- The rear end of an exchangeable welding-torch neck, by which the torch holds it and a rack hangs it up.
- Datum: the torch's ring-shaped seat, 46 to 56 mm in diameter; distances run forward.
- Torch bore: 56 mm, up to 41; a sleeve round it ends at 43.
- Lock: six 8 mm balls, evenly spaced, centres on a 30.3 mm radius at 18. Pressed inward, they must pull the neck onto its seat.
- A fixed 45 mm nose reaches in as far as 15.
- An insulator, 45.9 mm in diameter and 16 long, is held from 15.2 to 31.2.
- Rack fork: 8 mm thick, 44.4 mm gap, at 45 to 53.
- The neck's cover starts at 56, with a round 44 mm inside and 50 mm outside.
- Current and coolant lines pass within a 36 mm circle.
- A knock puts up to 32 N m on the joint. Changes are frequent, among spatter.
- 300 a year.

A collar of 55.96 mm fills the torch's bore for 33 mm, which guides the neck before the balls lock. Its groove has a 4.5 mm radius against the ball's 4, with its centre set 0.5 mm outward and forward at 45°. The balls therefore bear on the rear flank and pull the collar back onto its seat.

In a knock the most loaded ball carries about 4 × 32 / (6 × 0.0606) = 350 N along the axis, so about 500 N on a small contact at 45°. That asks for a hardened race, so the piece is 42CrMo4 with the groove hardened. Under the groove 3.1 mm of wall remain.

Inside, a 46 mm bore takes the nose and then the insulator, which stops against the step to 38 mm. The lines pass that bore with room to spare.

Ahead of the collar the shank is 50 mm, with two flats 44 across for the fork. They run from 45 to 54. Flats that ended at 53 would be just the fork's 8 mm long and leave it no play, so the neck would jam on its way into the rack. The further millimetre gives 1 mm of play, and 2 mm of full shank remain before the cover. A 43.8 mm spigot, 12 long, leaves 0.1 mm all round for adhesive under the cover. The piece is turned from bar, its flats are milled, and it is blackened.

The model, in build123d:

```python
"""Neck shank. Z runs forward, and the torch's seat, the datum, lies at z = 98."""

import functools
import math
from build123d import *

SLIP = 0.04
X, Y, Z = Vector(1, 0, 0), Vector(0, 1, 0), Vector(0, 0, 1)
CUT = Mode.SUBTRACT


def sin(degrees):
    return math.sin(math.radians(degrees))


def cos(degrees):
    return math.cos(math.radians(degrees))


def polar(r, angle, centre=(0, 0)):
    return centre[0] + r * cos(angle), centre[1] + r * sin(angle)


def even(count, start=0):
    return [start + k * 360 / count for k in range(count)]


def corners(points):
    """Each corner of a polygon as the points where it is entered, passed and left. A third number rounds it (+) or chamfers it (-)."""
    out = []
    for before, here, after in zip([points[-1], *points], points, [*points[1:], points[0]]):
        p, size = Vector(*here[:2]), here[2] if len(here) > 2 else 0
        a, b = (Vector(*before[:2]) - p).normalized(), (Vector(*after[:2]) - p).normalized()
        half = math.acos(max(-1, min(1, a.dot(b)))) / 2
        if size > 0:
            run = size / math.tan(half)
            out.append((p + a * run, p + (a + b).normalized() * (size / math.sin(half) - size), p + b * run))
        else:
            out.append((p - a * size, None, p - b * size))
    return out


def outline(points, plane=Plane.XY):
    """The face inside a polygon with rounded or chamfered corners."""
    clockwise = sum(p[0] * q[1] - q[0] * p[1] for p, q in zip(points, [*points[1:], points[0]])) < 0
    turns, edges = corners(points[::-1] if clockwise else points), []
    for (enter, middle, leave), following in zip(turns, [*turns[1:], turns[0]]):
        if middle is not None:
            edges.append(Edge.make_three_point_arc(enter, middle, leave))
        elif (leave - enter).length > 1e-6:
            edges.append(Edge.make_line(enter, leave))
        if (following[0] - leave).length > 1e-6:
            edges.append(Edge.make_line(leave, following[0]))
    return plane * Face(Wire(edges))


def oblong(x0, x1, y0, y1, r=0):
    return [(x0, y0, r), (x1, y0, r), (x1, y1, r), (x0, y1, r)]


def level(z):
    return Plane.XY.offset(z)


def spun(profile, way=Z, centre=(0, 0, 0)):
    """The face and the axis that revolve a profile of (radius, distance along the axis)."""
    across = Y if way == X else X
    return outline(profile, Plane(centre, across, across.cross(way))), Axis(centre, way)


def block(x0, x1, y0, y1, z0, z1, r=0):
    return Solid.extrude(outline(oblong(x0, x1, y0, y1, r), level(z0)), (0, 0, z1 - z0))


INSERT_D = 46
INSERT_Z = (62, 113)
COUPLING_Z, COLLAR_D, COLLAR_END, SHANK_D, FLATS, FLATS_Z, SHELL_Z, SPIGOT_END = 98, 56, 131, 50, 44, (143, 152), 154, 166  # the flats are 1 longer than the rack's fork is thick
BALL_D = 8
BALL_R = 30.3
BALL_Z = 116
RACE_D = BALL_D + 1  # of the groove's section; the balls bear on its rear flank at 45 degrees
RACE_AT = polar((RACE_D - BALL_D) / 2, 45, (BALL_R, BALL_Z))
NECK_PLUG_Z, NECK_PLUG_L = INSERT_Z[1] + 0.2, 16  # the neck's insulator lies at the floor of a recess that takes the socket's nose
NECK_SHANK = [
    (INSERT_D / 2, COUPLING_Z, -0.5), ((COLLAR_D - SLIP) / 2, COUPLING_Z, -1), ((COLLAR_D - SLIP) / 2, COLLAR_END, -0.5), (SHANK_D / 2, COLLAR_END), (SHANK_D / 2, SHELL_Z),
    (21.9, SHELL_Z), (21.9, SPIGOT_END, -0.5), (19, SPIGOT_END), (19, NECK_PLUG_Z + NECK_PLUG_L), (INSERT_D / 2, NECK_PLUG_Z + NECK_PLUG_L),
]


@functools.cache
def make_neck_shank():
    with BuildPart() as piece:
        revolve(*spun(NECK_SHANK))
        add(Solid.make_torus(RACE_AT[0], RACE_D / 2, level(RACE_AT[1])), mode=CUT)
        add([Rot(0, 0, a) * block(-SHANK_D, SHANK_D, FLATS / 2, SHANK_D, *FLATS_Z) for a in even(2)], mode=CUT)
    return piece.part


result = make_neck_shank()
```
